Two gripper fingers close together when a small gearmotor (2.6 N m at its peak, 50 rpm) turns this worm, and they must keep their hold if its power goes. Counted from the motor's face, its 5 mm shaft is 15 mm long, with a flat 1.7 mm from the axis; a 14.25 mm bore leaves room for the worm from 3 to 33.5 mm; two bronze wheels, 15 teeth of module 1.25, cut for a right-hand thread that moves them one tooth a turn, are centred at 21 mm, with their axes 15 mm to either side; a flanged bush of 6.03 mm bore runs from 32.5 to 36.5 mm. Each finger takes up to 8 N m, the mesh is greased, and 250 worms are needed a year.

Each wheel's 9.4 mm pitch radius leaves the worm 11.25 mm of pitch diameter. One tooth a turn means a single start with a lead of 3.93 mm. That is an angle of 6.3 degrees, so friction takes about half or more of what the fingers push back, but not surely all.

8 N m on each wheel puts 0.85 kN on the thread, 1.7 kN for both. Their side forces cancel, but the thrust adds up, and gripping drives it toward the bush. An 8 mm shoulder meets the bush's flange there, and a 5.95 mm journal runs inside.

Without power, the same thrust turns the worm back with 1.07 N m, less friction. The greased thread holds that alone only from a friction of 0.10 up; at 0.05 it leaves 0.55 N m, of which the shoulder's friction on the flange, if also 0.05, takes 0.3 N m (1.7 kN at a mean radius of 3.5 mm). The other 0.25 N m falls to the gearmotor, which has no brake and may give way. So the hold isn't sure as drawn, and the gearmotor's designer is asked for a power-off brake that holds 1.1 N m at its shaft, which is enough even without friction. It has to fit within the gearmotor's 22 mm diameter and 52 mm length, since a slip ring stands 3 mm behind. The worm needs no change for it: the flat that takes the motor's 2.6 N m takes the brake's 1.1 N m too.

The thread slides under this load, so the steel is 16MnCr5: turned, case-hardened and polished, with a ground journal.

The bore is blind. It is round as far as 8 mm from the motor's face, then has the shaft's flat as far as 15.5 mm, under the thread's run-out. A 4.1 mm pilot hole for the broach goes on to 18 mm, and from there the worm is solid. Retaining compound holds it on the shaft.

CAD program (CadQuery, mm):

```python
"""Finger worm. One start, right hand, case-hardened, polished and greased. The flat of its motor's shaft drives it; z = 0 is that motor's face"""

import math
import cadquery as cq

PLAY = 0.1
PALM_BACK = -78
FINGER_Y = -96
WORM_MODULE = 1.25
WORM_D = 11.25
WORM_L = 14
WORM_NECK = 8
WORM_ROOM = 12.5

MOTOR_SHAFT, MOTOR_SHAFT_L = 5, 15
MOTOR_FLAT = MOTOR_SHAFT / 2 - 0.8


def turned(*profile):
    """Revolves a profile of (diameter, z)."""
    points = [(d / 2, z) for d, z in profile]
    return cq.Workplane("XZ").polyline(points).close().revolve(360, (0, 0, 0), (0, 1, 0))


WORM_MID = PALM_BACK + 3 - FINGER_Y
WORM_FLAT_FROM = 8  # its bore is round at the mouth, and from here on has the shaft's flat
WORM_PILOT = (4.1, -0.4, MOTOR_SHAFT_L + 3)  # diameter, offset and floor of the broach's pilot hole, which takes its chips
WORM_TIP, WORM_JOURNAL, WORM_THRUST, WORM_CHAMFER = WORM_D + 2 * WORM_MODULE, 5.95, WORM_MID + WORM_ROOM - 1.05, 2
WORM_BLANK = [(d, WORM_MID + k * (WORM_L / 2 - back)) for d, k, back in ((WORM_NECK, -1, 0), (WORM_TIP, -1, WORM_CHAMFER), (WORM_TIP, 1, WORM_CHAMFER), (WORM_NECK, 1, 0))]

tip, root, lead = WORM_TIP / 2, WORM_D / 2 - 1.25 * WORM_MODULE, math.pi * WORM_MODULE
flank = (tip + 0.2 - root) * math.tan(math.radians(20))
groove = (
    cq.Workplane("XZ")
    .polyline([(root, -0.5), (tip + 0.2, -0.5 - flank), (tip + 0.2, 0.5 + flank), (root, 0.5)])
    .close()
    .sweep(cq.Workplane(obj=cq.Wire.makeHelix(lead, lead, WORM_D / 2)), isFrenet=True)
    .rotate((0, 0, 0), (0, 0, 1), 180)
)

worm = turned((0, 3.3), (11.6, 3.3), (11.6, 9.5), (WORM_NECK, 9.5), *WORM_BLANK, (WORM_NECK, WORM_THRUST),
              (WORM_JOURNAL, WORM_THRUST), (WORM_JOURNAL, WORM_THRUST + 4), (0, WORM_THRUST + 4))
for turn in range(-2, 3):
    worm = worm.cut(groove.translate((0, 0, WORM_MID + (turn - 0.5) * lead)))

bore = (MOTOR_SHAFT + PLAY) / 2
flat = MOTOR_FLAT + PLAY / 2
half = math.sqrt(bore**2 - flat**2)
worm = worm.cut(cq.Workplane("XY").circle(bore).extrude(WORM_FLAT_FROM))
worm = worm.cut(
    cq.Workplane("XY", origin=(0, 0, WORM_FLAT_FROM))
    .moveTo(flat, half)
    .threePointArc((-bore, 0), (flat, -half))
    .close()
    .extrude(MOTOR_SHAFT_L + 0.5 - WORM_FLAT_FROM)
)
pilot, offset, floor = WORM_PILOT
worm = worm.cut(
    turned((0, WORM_FLAT_FROM), (pilot, WORM_FLAT_FROM), (pilot, floor - 0.3 * pilot), (0, floor))
    .translate((offset, 0, 0))
)

result = worm
```
